- A torsion spring in a hand clamp sits round a much thinner hinge pin. This part fills the space between them and keeps the coil centred.
- Pin: 5 mm, pushed in from one end during assembly, when this part lies loose in the coil and cannot be seen well.
- Coil: 13.0 mm bore with the clamp closed, about 12.9 mm when squeezed; 41.2 mm long.
- The lever's ears on either side are 43 mm apart and must swing freely.
- It carries no steady load, only the coil's rubbing and sideways shift.
- Steam at 121 °C, water, splashed solvents.
- 5,000 a year.

With almost no load, this can be a plain length of aluminium 6061-T6 bar, sawn, drilled, deburred and anodised against wet use and rubbing.

The 12 mm outside diameter leaves about 0.9 mm in the coil at its tightest. The coil can therefore close as it winds without gripping the sleeve, yet cannot wander far from the pin's axis. The bore is 5.2 mm, a free fit on the pin. At 42 mm long the sleeve supports the whole coil and leaves 0.5 mm at each ear.

Both ends are countersunk at 90° to 8 mm. The countersink catches a pin that arrives off centre and leads it into the bore. Since both ends are alike, the sleeve can go in either way round.

The model, in build123d:

```python
"""Sleeve."""

from typing import NamedTuple
from build123d import *

SHEET = 2.5
EAR_W = 54
EAR_PLAY = 0.5


class Lever(NamedTuple):
    width: float  # over the ears
    flare: tuple  # x between which it narrows from the fork to the ears
    knee_x: float
    knee_r: float
    knee_depth: float  # of the rim there
    rim_from: float  # along the handle, where the rim has its full depth
    waist: tuple  # x between which it narrows to the handle
    rise: float  # of the handle, from the plate
    length: float  # of the handle
    end_r: float
    skirt: list  # its edge from the fork's tip round the ear: x, z, radius


LOWER = Lever(width=EAR_W - 2 * (SHEET + EAR_PLAY), flare=(-40, -8), knee_x=27.5, knee_r=24, knee_depth=5.5, rim_from=30, waist=(38, 60), rise=-44, length=107, end_r=11,
              skirt=[(-60, 8.5, 2), (-22, 3, 20), (-6, -7, 6), (7, -7, 6), (12, 5.5, 5)])
SLEEVE_D, SLEEVE_BORE, SLEEVE_SINK_D, SLEEVE_L = 12, 5.2, 8, LOWER.width - 2 * (SHEET + EAR_PLAY)

with BuildPart() as sleeve:
    Cylinder(SLEEVE_D / 2, SLEEVE_L)
    with Locations(*sleeve.faces().filter_by(Plane.XY)):
        CounterSinkHole(SLEEVE_BORE / 2, SLEEVE_SINK_D / 2, counter_sink_angle=90)

result = sleeve.part
```
